- One of two opposed fingers that hold a leather strap by its faces while both edges are wet with paint.
- Datum: x from the gripper body's front, y from the grip's middle plane.
- Jaw: a flat at y 8, 8 high, ending at x 13, with M2.5 threads at x 4 and 9.5. It slides past the body and opens by 6.
- A rubber pad, 8 x 8 x 1, is glued on at x 32 to 40. Its face must lie at y 0.1 with the jaw shut.
- Straps are 16 to 80 wide and centred near x 36, so the narrowest has wet edges at x 28 and 44. Nothing but the pad may touch.
- Closing force 30 N at the pad.
- Needed: 40 a year.

The finger has to cross a wet edge and come down behind it. So it runs straight along the jaw at y 8 to 11, then slopes in to a flat tip that carries the pad with its seat at y 1.1. Over the narrowest strap's edge, at x 28, it still stands 4 mm off the face. It starts at x 1, clear of the gripper's body.

The whole bow lies in one plane, so a laser cuts it from 8 mm plate with no bending. Only the two 2.9 mm screw holes are drilled, across the plate.

The jaw's outer screw is the weak place: 30 N x 26.5 mm = 795 N mm on a section 3 thick and 8 - 2.9 = 5.1 high, which gives 104 MPa. 6061-T6 yields at about 276.

The part in CadQuery (millimetres):

```python
"""Finger. Bowed, so that it reaches over the wet edge and touches the strap's face only."""

import cadquery as cq

JAW_OUT = 8
JAW_SCREWS = (4, 9.5)
FINGER_L = 40
FINGER_H = 8
PAD_L = 8
CLEAR = {1.6: 1.8, 2.5: 2.9, 3: 3.4, 4: 4.5, 5: 5.5, 6: 6.6, 8: 9}

heel = FINGER_L - PAD_L
corners = [
    (1, JAW_OUT),
    (heel - 9, JAW_OUT, 4),
    (heel, 1.1),
    (FINGER_L, 1.1),
    (FINGER_L, 3.6, 1),
    (heel + 1, 4, 4),
    (heel - 8, JAW_OUT + 3, 4),
    (1, JAW_OUT + 3),
]

finger = (
    cq.Workplane("XY")
    .polyline([corner[:2] for corner in corners])
    .close()
    .extrude(FINGER_H / 2, both=True)
)
for x, y, radius in [corner for corner in corners if len(corner) > 2]:
    finger = finger.edges("|Z").edges(cq.selectors.NearestToPointSelector((x, y, 0))).fillet(radius)

screw_holes = (
    cq.Workplane("ZX", origin=(0, JAW_OUT + 3, 0))
    .pushPoints([(0, x) for x in JAW_SCREWS])
    .circle(CLEAR[2.5] / 2)
    .extrude(-3)
)

result = finger.cut(screw_holes)
```
